- Carries an ultrasonic rangefinder on the tilt servo of a small robot's head. It swings from 20° down to 90° up.
- Datum, in mm with the head level: tilt axis along y; the servo horn's outer face at y 0; x forward, z up.
- Horn: 20.5 diameter, M2 holes 7.5 above and below the axis, and a centre screw with a 4 mm head.
- Rangefinder: 9 g, facing forward, centred at y −26 on the axis's height. Four M2 holes on 41 across by 16.5 high; the 41 varies by 0.5 between suppliers.
- A camera may be fitted later: M2 holes on 22 x 14, same centre.
- The fixed wall holding the servo spans x ±12 and y −14.5 to −13, from 13 above the axis to 27.5 below.
- Indoors; 500 a year.

One arm on the horn and one plate across the front make a single right-angle fold, so I laser it from 1.5 mm aluminium, bend it and anodise it.

The arm is 24 mm wide with a half-round end about the axis, which covers the horn. A 7 mm hole clears the centre screw. Radial slots take the horn's screws.

The plate's distance comes from the downward end of travel. With its inner face 18 mm ahead of the axis, its lower edge at 20° down is at 18 cos 20° − 12 sin 20° = 12.8 mm, and so clears the fixed wall by 0.8 mm.

The plate reaches 50.5 mm from the arm's inner face, 4 mm past the far sensor holes. Those two are slots 3.4 mm long, good for ±0.6 mm of hole spacing. The near pair, only 5.5 mm from the arm, is drilled after folding so that the bend can't shift it. Four 2.2 mm holes wait for the camera.

CAD program (FreeCAD, mm):

```python
"""Sensor bracket. The tilt axis is y, the arm's inner face y = 0."""

import FreeCAD as App
import Part
from FreeCAD import Vector

CLEAR = {2: 2.2, 2.5: 2.8, 3: 3.2}
HORN_TOP = 13
SHEET, BEND_R, BRACKET_W = 1.5, 1.5, 24
UPRIGHT_Y = 11.5
HORN_CLEAR_D, HORN_SLOT_R, HORN_SLOT_L = 7, 7.6, 4.4
ARM_Y = UPRIGHT_Y + SHEET + HORN_TOP
PLATE_X, PLATE_L, PLATE_R = 18, 50.5, 2.5
SENSOR_Y, SENSOR_HOLES, CAMERA_HOLES = -ARM_Y, (41, 16.5), (22, 14)  # HC-SR04
SENSOR_SLOT_L = 3.4  # the two outer holes are slots, as the module's pitch varies with its supplier
SIDES = (-1, 1)
O, X, Y, Z = Vector(0, 0, 0), Vector(1, 0, 0), Vector(0, 1, 0), Vector(0, 0, 1)


def grid(centre, dx, dy):
    return [(centre[0] + i * dx / 2, centre[1] + j * dy / 2) for i in SIDES for j in SIDES]


def slot(length, width):
    """A slot through the sheet, centred on the origin, its overall length along x."""
    r, a = width / 2, (length - width) / 2
    outline = Part.Wire([
        Part.makeCircle(r, Vector(a, 0, 0), Z, -90, 90),
        Part.makeLine(Vector(a, r, 0), Vector(-a, r, 0)),
        Part.makeCircle(r, Vector(-a, 0, 0), Z, 90, 270),
        Part.makeLine(Vector(-a, -r, 0), Vector(a, -r, 0)),
    ])
    return Part.Face(outline).extrude(Z * SHEET)


def horn_seat():
    """The centre screw's way, and slots for the horn's screws."""
    seat = [Part.makeCylinder(HORN_CLEAR_D / 2, SHEET)]
    for angle in (180, 270, 360):
        seat.append(slot(HORN_SLOT_L, CLEAR[2]).translated(Vector(HORN_SLOT_R, 0, 0)).rotated(O, Z, angle))
    return seat


def bend_section():
    """A right-angle bend whose inner faces would meet at the origin; the flanges run toward -x and +y."""
    centre = Vector(-BEND_R, BEND_R, 0)
    return Part.Face(Part.Wire([
        Part.makeCircle(BEND_R + SHEET, centre, Z, 270, 360),
        Part.makeLine(Vector(SHEET, BEND_R, 0), Vector(0, BEND_R, 0)),
        Part.makeCircle(BEND_R, centre, Z, 270, 360),
        Part.makeLine(Vector(-BEND_R, 0, 0), Vector(-BEND_R, -SHEET, 0)),
    ]))


def round_flange(length):
    """A flange with a half-round end about the origin, running toward +y."""
    r = BRACKET_W / 2
    end = Part.makeCircle(r, O, Z, 180, 360)
    sides = Part.makePolygon([Vector(r, 0, 0), Vector(r, length, 0), Vector(-r, length, 0), Vector(-r, 0, 0)])
    return Part.Face(Part.Wire([end] + sides.Edges)).extrude(Z * SHEET)


def sensor_arm():
    """The flange on the tilt horn; +x runs to the bend."""
    return round_flange(PLATE_X - BEND_R).cut(horn_seat()).rotated(O, Z, -90)


def sensor_plate():
    """The flange in front of the servo; x is the distance from the arm's inner face."""
    plate = Part.makeBox(PLATE_L - BEND_R, BRACKET_W, SHEET, Vector(BEND_R, -BRACKET_W / 2, 0))
    corners = [e for e in plate.Edges
               if abs(e.CenterOfMass.x - PLATE_L) < 1e-6 and abs(abs(e.CenterOfMass.y) - BRACKET_W / 2) < 1e-6]
    plate = plate.makeFillet(PLATE_R, corners)
    sensor = grid((-SENSOR_Y, 0), *SENSOR_HOLES)
    holes = [Part.makeCylinder(CLEAR[2] / 2, SHEET, Vector(x, y, 0))
             for x, y in grid((-SENSOR_Y, 0), *CAMERA_HOLES) + sensor[:2]]
    holes += [slot(SENSOR_SLOT_L, CLEAR[2]).translated(Vector(x, y, 0)) for x, y in sensor[2:]]
    return plate.cut(holes)


arm = sensor_arm().rotated(O, X, -90)
bend = bend_section().extrude(Z * BRACKET_W).rotated(O, Z, 90).translated(Vector(PLATE_X, 0, -BRACKET_W / 2))
plate = sensor_plate().rotated(O, Y, 90).rotated(O, X, -90).translated(Vector(PLATE_X, 0, 0))

result = arm.multiFuse([bend, plate]).removeSplitter()
Part.show(result)
```
